A motor's sensor room must stay closed to coolant mist and dust at the joint between a 114 mm square shield and its cover. The shield's rim is 3 mm wide along the sides, and its corner bosses begin 40.5 mm from the centre lines. The cover has metal lands at the corners, from 44.4 mm outward and rounded about screws at 46.5 mm; these touch the shield and fix the gap elsewhere at 0.8 mm. Eight lugs on the cover reach through the joint, their outer faces 53.8 mm from the centre lines. The joint gets warm and is opened for service; 5,000 seals are needed a year.

The gap is fixed by metal, so the thickness sets the squeeze: 1 mm of sheet in 0.8 mm is pressed by 20 %, however hard the screws are pulled. Nitrile rubber stands coolant and oil, and a flat outline can be cut from sheet with a simple steel-rule die.

The outside follows the 114 mm body. The band is 3.1 mm wide along the sides, which puts its inner edge at 53.9 mm, just outside the lugs, so they hold it in place while the cover goes on.

At the corners the band runs inside the screws, 3.3 mm wide, so no screw hole pierces the sealed room. The outer corners are cut away from 43.8 mm, which keeps the rubber 0.6 mm clear of the lands. If it crept under one, the metal would no longer meet.

CAD program (build123d, mm):

```python
"""Cover gasket."""

from build123d import *

BODY = 114
HALF = BODY / 2
BODY_FLAT = 42
BODY_CORNER_R = 19
TIE = 46.5
BOSS_FROM = 40.5  # corner bosses
REAR_WALL = 3
LUG_PLAY = 0.2
GASKET_T = 1
LAND_PLAY = 0.6
COVER_LAND_FROM = 44.4


def body_outline(z=0, inset=0):
    """The square of the body, with a shallow arc across each corner."""
    with BuildSketch(Plane.XY.offset(z)) as sketch:
        with BuildLine():
            for turn in range(0, 360, 90):
                start, corner, end = (Vector(p).rotate(Axis.Z, turn) for p in ((HALF, -BODY_FLAT), (HALF, BODY_FLAT), (BODY_FLAT, HALF)))
                Line(start, corner)
                RadiusArc(corner, end, -BODY_CORNER_R)
        make_face()
        if inset:
            offset(amount=-inset, kind=Kind.INTERSECTION)
    return sketch.sketch


def corner_blocks(z, start, screw=TIE):
    """The four corners from start outward, each rounded about its screw."""
    with BuildSketch(Plane.XY.offset(z)) as sketch:
        with GridLocations(2 * start + 30, 2 * start + 30, 2, 2):
            RectangleRounded(30, 30, screw - start)
    return sketch.sketch


def shell_room(z, wall):
    """Plan of the room in rear shield and cover, between the corner bosses."""
    with BuildSketch(Plane.XY.offset(z)) as room:
        Rectangle(BODY - 2 * wall, BODY - 2 * wall)
        add(corner_blocks(0, BOSS_FROM), mode=Mode.SUBTRACT)
        fillet([v for v in room.vertices() if max(abs(v.X), abs(v.Y)) > HALF - wall - 0.1], 2.5)
    return room.sketch


with BuildPart() as gasket:
    with BuildSketch():
        add(body_outline())
        add(shell_room(0, REAR_WALL + LUG_PLAY / 2), mode=Mode.SUBTRACT)
        add(corner_blocks(0, COVER_LAND_FROM - LAND_PLAY), mode=Mode.SUBTRACT)
    extrude(amount=GASKET_T)

result = gasket.part
```
